A drone's motor stands on this upper half of a housing at the end of its arm. From the crossing of motor and arm axes, x outward, z up: a 35 mm tube ends at x = -47. The motor's 42 mm foot sits at z = 18 with four M3 threads on a 32 mm circle, and a 23.6 mm wave washer, 1.2 mm high, works beneath it. Inside that washer, the end of the motor's shaft turns with a 15 mm washer and a screw, put in from below and reaching down to z = 14.3. The rotor, 88.6 mm across, begins at z = 20. The motor's plug, 12 x 8.4 mm seen end on, must pass down beside the foot; a rubber grommet then closes the opening round the motor's leads. The lower half meets this one at z = 0, but stops 0.8 mm short round the tube, with M3 threads there at x = -77.5 and -68.5, y = ±25, and clearance holes at (25.4, ±30.3). It holds the motor's controller in potting gel, and the leads from the tube come in over its end wall. Thrust reaches 150 N and torque 7.6 N·m, at the motor's limit of 80 A. Spray and rain reach it. 1,200 a year.

Thrust, heat and 1,200 a year point to a die casting in A380, painted. The walls draw from the joint face with 3 degrees of draft, and the screw holes follow in a jig.

The crown ends at z = 19, 1 mm under the rotor. A recess 1 mm deep and 42.1 mm wide centres the motor's foot. Below it, a 24.4 mm seat takes the wave washer, and the crown is thickened to 3 mm where the four screws pull. A slot of 22 x 14 mm lets the plug through end first.

The neck covers 42 mm of the tube and grips it all round over the first 30 mm. Beyond that its sides are cored out, and little more than a strip 13 mm wide along the top bears on the tube. Its four screws stand 25 mm from the tube's axis, so their ears are bent when tightened. I make the ears 7 mm high, flare them into the housing's shoulder and raise a sloping haunch to the neck. A flat pad on top takes one rivet, which fixes the motor upright once it is levelled. Two tapped bosses at the outer end close the joint there.

The model, in CadQuery:

```python
"""Pod upper."""

from math import asin, cos, radians, sin, sqrt, tan
import cadquery as cq

CAST_DRAFT = 3
CLEAR = {3: 3.4, 4: 4.5, 5: 5.5}  # clearance holes
PITCH = {3: 0.5, 4: 0.7, 5: 0.8}
RIVET_HOLE = 4.1
OUTER_D = 35
POD_R = 46
POD_BLEND = 45
POD_WALL = 2
POD_TOP = 19
NECK_D = 42
NECK_FROM = -89
NECK_STOP = -47
NECK_RIVET = -62
NECK_PAD = 21.5
PAD_SIZE, PAD_RECESS, PAD_RECESS_X, LEAD_WAY = (28, 15), (5, 10, 1.2), 8.5, 26
PAD_RECESS_X = 8.5
EAR_SCREWS, EAR_H = [(x, y) for x in (-77.5, -68.5) for y in (25, -25)], 7  # four M3 screws, at 1.5 kN each and with threadlocker
EAR_FROM, EAR_TO, EAR_R, EAR_FLARE = -82.5, -66.5, 4.5, 40  # an ear's tip, its corners, and how it flares into the pod's shoulder
HAUNCH_Y, HAUNCH_SLOPE = 22, 43  # a haunch rises from beside the screws' heads to the neck
POD_SCREW_R, POD_SCREW_ANGLES, POD_BOSS = 39.5, (50, -50), 8
GATE_PAD = (14, 2)
PHASE_WINDOW = (22, 14)
PHASE_WINDOW_AT = (4, -31.3)
BEARING_D = 24
BEARING_SPRING = 1.2
SPRING_SEAT_BORE = 19
HUB_Z = 18
HUB_FOOT_D = 42
HUB_PCD = 32


def polar(r, angle):
    return r * cos(radians(angle)), r * sin(radians(angle))


def square(pcd):
    """Four holes on a circle."""
    return [polar(pcd / 2, 45 + 90 * k) for k in range(4)]


def turned(profile):
    """A body of revolution from (radius, length) corners."""
    return cq.Workplane("XZ").polyline(profile).close().revolve(360, (0, 0, 0), (0, 1, 0))


def openings(places, z, d, depth):
    """Cutters for holes through a skin whose top is at z."""
    return cq.Workplane("XY", origin=(0, 0, z + 1)).pushPoints(places).circle(d / 2).extrude(-depth - 1)


def tapped(d, thread, depth):
    """A blind tapped hole, upward from the parting."""
    core = (d - PITCH[d]) / 2
    return turned([(0, -1), (d / 2, -1), (d / 2, thread), (core, thread), (core, depth), (0, depth + 0.6 * core)])


def facing_down(x, y, z):
    return cq.Workplane(cq.Plane(origin=(x, y, z), xDir=(1, 0, 0), normal=(0, 0, -1)))


def rising(plan, height):
    """A plan drawn up from the parting by that height, with draft."""
    top = plan(height * tan(radians(CAST_DRAFT))).moved(cq.Location((0, 0, height)))
    return cq.Workplane(obj=cq.Solid.makeLoft([plan(0), top], True))


POD_SCREWS = [polar(POD_SCREW_R, a) for a in POD_SCREW_ANGLES]
DECK_T = POD_WALL + 0.5  # the upper half's crown

# the centre of the arc that blends the pod into the neck, and the angle it spans
BLEND_Y = NECK_D / 2 + 1 + POD_BLEND
BLEND_X = -sqrt((POD_R + POD_BLEND) ** 2 - BLEND_Y**2)
BLEND_SPAN = asin(-BLEND_X / (POD_R + POD_BLEND))


def shoulder(angle, inset, side=1):
    """A point of the blend, by its angle from the neck's end."""
    r = POD_BLEND + inset
    return BLEND_X + r * sin(angle), side * (BLEND_Y - r * cos(angle))


def corner(x, r, inset):
    """A rounded corner centred at x: where it meets the blend, and the height of its centre."""
    reach = POD_BLEND + inset + r
    angle = asin((x - BLEND_X) / reach)
    return angle, BLEND_Y - reach * cos(angle)


def pod_plan(inset=0):
    """Round under the motor, flowing into the neck."""
    return (
        cq.Workplane("XY")
        .moveTo(*shoulder(0, inset, -1))
        .lineTo(*shoulder(0, inset))
        .threePointArc(shoulder(BLEND_SPAN / 2, inset), shoulder(BLEND_SPAN, inset))
        .threePointArc((POD_R - inset, 0), shoulder(BLEND_SPAN, inset, -1))
        .threePointArc(shoulder(BLEND_SPAN / 2, inset, -1), shoulder(0, inset, -1))
        .close()
        .val()
    )


def dish_plan(drawn=0):
    """The room's floor, within the pod's wall."""
    inset, r = POD_WALL + 0.3 + drawn, 4 - drawn
    wall = NECK_STOP + POD_WALL + 0.5 + drawn
    angle, y = corner(wall + r, r, inset)
    middle = (angle + BLEND_SPAN) / 2
    return (
        cq.Workplane("XY")
        .moveTo(wall, -y)
        .lineTo(wall, y)
        .tangentArcPoint(shoulder(angle, inset), relative=False)
        .threePointArc(shoulder(middle, inset), shoulder(BLEND_SPAN, inset))
        .threePointArc((POD_R - inset, 0), shoulder(BLEND_SPAN, inset, -1))
        .threePointArc(shoulder(middle, inset, -1), shoulder(angle, inset, -1))
        .tangentArcPoint((wall, -y), relative=False)
        .close()
        .val()
    )


def relief_plan(drawn=0):
    """Cores out the shoulders beside the tube's end."""
    inset, r = POD_WALL + 0.3 + drawn, 2 - drawn
    left, right = NECK_STOP - 6 - 10.5 / 2 + drawn, NECK_STOP - 6 + 10.5 / 2 - drawn
    angle_l, y_l = corner(left + r, r, inset)
    angle_r, y_r = corner(right - r, r, inset)
    middle = (angle_l + angle_r) / 2
    return (
        cq.Workplane("XY")
        .moveTo(left, -y_l)
        .lineTo(left, y_l)
        .tangentArcPoint(shoulder(angle_l, inset), relative=False)
        .threePointArc(shoulder(middle, inset), shoulder(angle_r, inset))
        .tangentArcPoint((right, y_r), relative=False)
        .lineTo(right, -y_r)
        .tangentArcPoint(shoulder(angle_r, inset, -1), relative=False)
        .threePointArc(shoulder(middle, inset, -1), shoulder(angle_l, inset, -1))
        .tangentArcPoint((left, -y_l), relative=False)
        .close()
        .val()
    )


def pod_dish(height):
    """The room in a half, drawn upward from the parting."""
    room = rising(dish_plan, height - POD_WALL - 0.5).faces(">Z").edges().fillet(2)
    for angle in POD_SCREW_ANGLES:
        boss = (
            cq.Workplane("XY")
            .center(*polar(POD_SCREW_R + 5, angle))
            .slot2D(10 + POD_BOSS - 1, POD_BOSS - 1, angle)
            .extrude(height, taper=-CAST_DRAFT)
        )
        room = room.cut(boss)
    return room


def pod_ears():
    """The ears of one half with their haunches, drawn across the neck and upward from the parting."""
    tip = EAR_SCREWS[0][1] + EAR_R
    dx, dy = polar(12, EAR_FLARE - 90)
    root = (EAR_TO + dx, tip + dy)  # it lies within the shoulder
    dy, dz = polar(10, 90 + HAUNCH_SLOPE)
    top = (HAUNCH_Y + dy, EAR_H + dz)  # it lies within the neck
    plan = (
        cq.Sketch()
        .polygon([
            (EAR_FROM, -tip), (EAR_TO, -tip), (root[0], -root[1]),
            root, (EAR_TO, tip), (EAR_FROM, tip), (EAR_FROM, -tip),
        ])
        .vertices("not >X")
        .fillet(EAR_R)
    )
    section = (
        cq.Workplane("YZ")
        .polyline([
            (tip + 1, 0), (tip + 1, EAR_H), (HAUNCH_Y, EAR_H), top,
            (-top[0], top[1]), (-HAUNCH_Y, EAR_H), (-tip - 1, EAR_H), (-tip - 1, 0),
        ])
        .close()
        .extrude(NECK_FROM)
    )
    return cq.Workplane("XY").placeSketch(plan).extrude(NECK_D / 2, taper=CAST_DRAFT).intersect(section)


def pod_half(height):
    """What both halves share, drawn upward from the parting: a hollow dish, the neck's half shell and its ears."""
    slope = tan(radians(CAST_DRAFT))
    end = (
        cq.Workplane("XZ")
        .polyline([
            (BLEND_X - slope, -1), (BLEND_X + (height + 1) * slope, height + 1),
            (BLEND_X - 2, height + 1), (BLEND_X - 2, -1),
        ])
        .close()
        .extrude(POD_R, both=True)
    )
    neck = (
        cq.Workplane("XY")
        .polyline([
            (NECK_FROM, 0), (NECK_FROM, NECK_D / 2 - 1.8), (NECK_FROM + 4, NECK_D / 2 - 1.5), (NECK_FROM + 5, NECK_D / 2),
            (NECK_STOP - 4, NECK_D / 2), (NECK_STOP + 1, NECK_D / 2 - 1.6), (NECK_STOP + 1.5, 0),
        ])
        .close()
        .revolve(180, (0, 0, 0), (1, 0, 0))
    )
    tube = (
        cq.Workplane("XY")
        .polyline([
            (NECK_FROM - 1, 0), (NECK_FROM - 1, OUTER_D / 2 + 0.5), (NECK_FROM, OUTER_D / 2 + 0.5),
            (NECK_FROM + 0.5, OUTER_D / 2), (NECK_STOP, OUTER_D / 2), (NECK_STOP + 0.6, 0),
        ])
        .close()
        .revolve(360, (0, 0, 0), (1, 0, 0))
    )
    gate = (
        cq.Workplane("XY")
        .box(GATE_PAD[0], 1.5, GATE_PAD[1], centered=(True, False, False))
        .translate((0, POD_R - 1.5, 0))
    )
    return (
        rising(pod_plan, height)
        .faces(">Z").edges("not %LINE").fillet(3.5)
        .cut(end)
        .union(neck)
        .union(pod_ears())
        .cut(pod_dish(height))
        .cut(rising(relief_plan, height - POD_WALL - 0.8))
        .cut(tube)
        .union(gate)
    )


def pod_upper_casting():
    pad = (
        cq.Workplane("XY", origin=(NECK_RIVET, 0, OUTER_D / 2 + 0.5))
        .placeSketch(cq.Sketch().rect(*PAD_SIZE).vertices().fillet(4))
        .extrude(NECK_PAD - OUTER_D / 2 - 0.5, taper=CAST_DRAFT)
    )
    part = pod_half(POD_TOP).union(pad)
    recess = cq.Sketch().rect(*PAD_RECESS[:2]).vertices().fillet(2)
    for x in (NECK_RIVET + PAD_RECESS_X, NECK_RIVET - PAD_RECESS_X):
        part = part.cut(facing_down(x, 0, NECK_PAD).placeSketch(recess).extrude(PAD_RECESS[2], taper=10))
    # the leads come in over the lower half's wall, which dams the potting
    part = part.cut(cq.Workplane("YZ", origin=(NECK_STOP + 2, 0, 0)).circle(LEAD_WAY / 2).extrude(3, both=True))
    part = part.union(facing_down(0, 0, POD_TOP - POD_WALL - 0.5).circle(HUB_FOOT_D / 2 + 2).extrude(1.5, taper=20))
    # the stator hub's register
    hub = cq.Workplane("XY", origin=(0, 0, HUB_Z))
    part = part.cut(hub.circle(HUB_FOOT_D / 2 + 0.05).extrude(2))
    # the seat of the bearings' spring
    seat = cq.Workplane("XY", origin=(0, 0, HUB_Z))
    part = part.cut(seat.circle(BEARING_D / 2 + 0.2).extrude(BEARING_SPRING, both=True))
    part = part.cut(turned([(0, HUB_Z - 4), (SPRING_SEAT_BORE / 2 + 0.2, HUB_Z - 4), (SPRING_SEAT_BORE / 2 - 0.1, HUB_Z), (0, HUB_Z)]))
    window = facing_down(*PHASE_WINDOW_AT, POD_TOP).slot2D(*PHASE_WINDOW).extrude(DECK_T + 1, taper=-CAST_DRAFT)
    return part.cut(window)


POD_TAP, POD_DRILL = 7.5, 10


def make_pod_upper():
    part = (
        pod_upper_casting()
        .cut(openings(EAR_SCREWS, EAR_H, CLEAR[3], EAR_H + 1))
        .cut(openings(square(HUB_PCD), HUB_Z, CLEAR[3], 4))
        .cut(openings([(NECK_RIVET, 0)], NECK_PAD, RIVET_HOLE, 5))
    )
    for x, y in POD_SCREWS:
        part = part.cut(tapped(3, POD_TAP, POD_DRILL).translate((x, y, 0)))
    return part


result = make_pod_upper()
```
